This pinion passes 0.29 N m at stall from one wheel of a servo's gear train to the next. It turns between two brass bushes, each 1.6 mm long with a 2 mm bore, whose faces are 5.8 mm apart. Above the lower face, the driving wheel's 2.2 mm web has to be fixed to it from 0.1 to 2.3 mm; the driven wheel, with 49 teeth of module 0.3 and a profile shift of -0.5, stands 9 mm away from 2.7 to 5.4 mm, takes 153 N on its teeth, and leaves about 120 N on the upper bush. The yearly need is 30,000, in a closed, greased gearbox.

Sixty teeth fill the 9 mm centre distance, so this pinion has 11. Even with a shift of +0.5 its root is only 2.85 mm across. Bored for a 2.5 mm pin it would keep a wall of about 0.16 mm, so I make it solid, with its pivots in one piece.

The pivots are 1.97 mm across and 1.6 mm long. The upper one bends under 120 N at 0.9 mm from the pinion's end: 108 / 0.75 = 144 MPa, easy for hardened steel.

The body is 5.6 mm long, which leaves 0.1 mm at each bush. Over the lower 2.2 mm the teeth are turned down from 4.11 to 3.6 mm. The wheel's toothed hole grips them there and seats against the shoulder above.

With 153 N on such small teeth I choose 16MnCr5, turned, hobbed and case hardened. Pivots and wheel seat are ground afterwards, which outside surfaces allow, so distortion from the quench doesn't reach the fits.

CAD program (CadQuery, mm):

```python
"""Second pinion. Its toothed body starts at z = 0, which lies 0.1 above the lower bush's face."""

import math
import cadquery as cq


class Teeth:
    def __init__(self, module, count, shift, backlash, topping):
        self.module = module
        self.count = count
        self.shift = shift
        self.backlash = backlash
        self.topping = topping


MODULES = (0.3, 0.3, 0.3, 0.4)
PINION_TEETH = (10, 13, 11, 13)
FACES = (1, 1.8, 2.7, 4.4)  # of the wheels
PRESSURE_ANGLE = 20
SHIFTS = (0.35, 0.5, 0.5, 0.5)  # plus on the pinion, minus on the wheel
TOPPING = 0.15  # modules off the pinions' tips, which leaves them a land of 0.4 to 0.5 of the module
PINION_BACKLASH = (0.03, 0.03, 0.03, 0.025)  # off each tooth
PINIONS = [Teeth(*mesh, TOPPING) for mesh in zip(MODULES, PINION_TEETH, SHIFTS, PINION_BACKLASH)]
END_PLAY, WHEEL_GAP, EDGE_BREAK = 0.1, 0.4, 0.1  # END_PLAY: at each thrust face of the three gears, and once on the output shaft
PIVOT_BORE, PIVOT_PLAY, PIVOT_L = 2, 0.03, 1.6  # the second pinion is too small to be bored, and is cut on its own pivots
STUB_D = {1: 4.2, 2: 3.6, 3: 5.6}  # each pinion's teeth are turned down to this inside its wheel
BELL_WEB = 2.2
DISH_DEPTH = 0.5
WHEEL_1_H = 22.1
WHEEL_2_H = WHEEL_1_H + FACES[0] + WHEEL_GAP
OUTPUT_H = WHEEL_2_H + FACES[1] + WHEEL_GAP
WHEEL_3_H = OUTPUT_H + FACES[3] + WHEEL_GAP
GEARS_TOP_H = WHEEL_3_H + FACES[2]
DISH_H = GEARS_TOP_H - DISH_DEPTH
BELL_TOP_H = WHEEL_3_H - WHEEL_GAP
PINION_2_H = BELL_TOP_H - BELL_WEB
UPPER_PIVOT_H = GEARS_TOP_H + WHEEL_GAP  # this bush stands clear of the third wheel's teeth
PINION_L = {1: OUTPUT_H - END_PLAY - WHEEL_1_H, 2: UPPER_PIVOT_H - END_PLAY - PINION_2_H, 3: DISH_H - OUTPUT_H}
STUB_L = {1: FACES[0], 2: BELL_WEB, 3: FACES[2] - DISH_DEPTH}


def polar(radius, angle):
    return radius * math.cos(angle), radius * math.sin(angle)


def tip_d(teeth):
    return teeth.module * (teeth.count + 2 + 2 * teeth.shift - 2 * teeth.topping)


def root_d(teeth):
    return teeth.module * (teeth.count - 2.5 + 2 * teeth.shift)


def base_r(teeth):
    return teeth.module * teeth.count / 2 * math.cos(math.radians(PRESSURE_ANGLE))


def half_tooth(teeth, radius):
    """Half the angle that an involute tooth covers at this radius."""
    alpha, there = math.radians(PRESSURE_ANGLE), math.acos(min(base_r(teeth) / radius, 1))
    return (math.pi / 2 + 2 * teeth.shift * math.tan(alpha) - teeth.backlash / teeth.module) / teeth.count + math.tan(alpha) - alpha - math.tan(there) + there


def gear_outline(plane, teeth):
    """Involute spur teeth, the first on +x."""
    tip, root = tip_d(teeth) / 2, root_d(teeth) / 2
    foot = max(root, base_r(teeth))
    flank = [(r, half_tooth(teeth, r)) for r in (foot, (foot + tip) / 2, tip)]
    pitch = 2 * math.pi / teeth.count
    outline = cq.Workplane(plane).moveTo(*polar(foot, -flank[0][1]))
    for k in range(teeth.count):
        rising = [polar(r, k * pitch - half) for r, half in flank]
        falling = [polar(r, k * pitch + half) for r, half in reversed(flank)]
        gap = [polar(root, k * pitch + a) for a in (flank[0][1], pitch / 2, pitch - flank[0][1])]
        outline = (
            outline.threePointArc(rising[1], rising[2])
            .threePointArc(polar(tip, k * pitch), falling[0])
            .threePointArc(falling[1], falling[2])
        )
        if foot > root:
            outline = outline.lineTo(*gap[0])
        outline = outline.threePointArc(gap[1], gap[2])
        if foot > root:
            outline = outline.lineTo(*polar(foot, (k + 1) * pitch - flank[0][1]))
    return outline.close()


def half_section(*points):
    """A closed outline of (radius, z) points, to revolve about z."""
    return cq.Workplane("XZ").polyline(points).close()


def pinion(stage):
    """A pinion whose teeth are turned down at z = 0, where the wheel is pressed on."""
    tip, stub, length = tip_d(PINIONS[stage]) / 2, STUB_D[stage] / 2, PINION_L[stage]
    turned = half_section(
        (stub - EDGE_BREAK, 0), (tip + 1, 0), (tip + 1, STUB_L[stage]), (stub, STUB_L[stage]), (stub, 2 * EDGE_BREAK)
    ).revolve(360, (0, 0), (0, 1))
    return gear_outline("XY", PINIONS[stage]).extrude(length).cut(turned)


result = (
    cq.Workplane("XY", origin=(0, 0, -PIVOT_L))
    .circle((PIVOT_BORE - PIVOT_PLAY) / 2)
    .extrude(PINION_L[2] + 2 * PIVOT_L)
    .edges("%CIRCLE")
    .chamfer(2 * EDGE_BREAK)
    .union(pinion(2))
)
```
